- This part closes the opening under a drone's hull and carries a small gimbal camera, two aerials and a live power socket.
- Datum: centre of the opening; x across, y aft.
- Hull: recess 88.6 × 250.6 mm, 2 mm deep, round an opening of 66 × 224 mm. M3 threads at x = ±38, y = 0 and ±120.
- Instrument: its four M3 screws pass into hull threads at x = ±38, y = 30 and 80. The hull takes its weight.
- Gimbal: 0.14 kg on four rubber dampers at x = ±14, y = −94 and −42. Their necks are 4.5 mm and grip 1.5 mm sheet.
- Aerials, 2.4 GHz: push into 5 mm holes at (±17, −24).
- Power socket, 22 V: body 11.9 × 19.9 mm with 2 mm corners at (24, 0), M3 screws at (24, ±14.5).
- Worst load: 12 N from the gimbal at touchdown. Light rain.
- Needed: 500 a year.

The load is only 12 N, so the neighbours settle most of this plate. The dampers' necks ask for 1.5 mm sheet, which also lies 0.5 mm inside the rim of the 2 mm recess and is guarded by it. At 88 × 250 mm the plate has 0.3 mm of play on each side.

Phenolic laminate suits it because it insulates: a live socket and two aerials sit in it, and a conducting sheet would need liners and would affect the aerials. It is routed from flat stock in one pass, outline and holes together, with no mould to pay for.

All screw holes are 3.4 mm, which gives ten hull screws room to find their threads. The socket's opening has 2 mm corners and the plate's own corners 4 mm, both easy for a small cutter.

The part in FreeCAD (millimetres):

```python
"""Belly plate."""

import FreeCAD as App
import Part
from FreeCAD import Vector

M3_CLEAR = 3.4
BELLY_SCREW_X = 38
BELLY_SCREWS = [(x, y) for x in (-BELLY_SCREW_X, BELLY_SCREW_X) for y in (-120, 0, 120)]
PLATE_T = 1.5
INSIDE_R = 4
BELLY_PLATE = (88, 250)
AERIALS = [(-17, -24), (17, -24)]
AERIAL_HOLE = 5
PAYLOAD_SOCKET, PAYLOAD_SOCKET_AT, PAYLOAD_SOCKET_PITCH = (12, 20, 10), (24, 0), 29
PAYLOAD_HOLES = [(x, y) for x in (-BELLY_SCREW_X, BELLY_SCREW_X) for y in (30, 80)]  # M3 inserts in the hull
GIMBAL_Y = -68
DAMPERS = [(x, y) for x in (-14, 14) for y in (-26, 26)]
DAMPER_NECK = 4.5
GIMBAL_DAMPERS = [(x, GIMBAL_Y + y) for x, y in DAMPERS]
PAYLOAD_SOCKET_SCREWS = [(PAYLOAD_SOCKET_AT[0], PAYLOAD_SOCKET_AT[1] + s * PAYLOAD_SOCKET_PITCH / 2) for s in (-1, 1)]


def rounded_plate(width, length, radius, at=(0, 0)):
    box = Part.makeBox(width, length, PLATE_T, Vector(at[0] - width / 2, at[1] - length / 2, 0))
    return box.makeFillet(radius, [e for e in box.Edges if e.BoundBox.ZLength > PLATE_T / 2])


def holes(*patterns):
    return [Part.makeCylinder(d / 2, PLATE_T, Vector(x, y, 0)) for spots, d in patterns for x, y in spots]


plate = rounded_plate(*BELLY_PLATE, INSIDE_R)
plate = plate.cut(rounded_plate(*PAYLOAD_SOCKET[:2], 2, PAYLOAD_SOCKET_AT))
plate = plate.cut(holes((BELLY_SCREWS + PAYLOAD_HOLES + PAYLOAD_SOCKET_SCREWS, M3_CLEAR), (GIMBAL_DAMPERS, DAMPER_NECK), (AERIALS, AERIAL_HOLE)))

result = plate
Part.show(result)
```
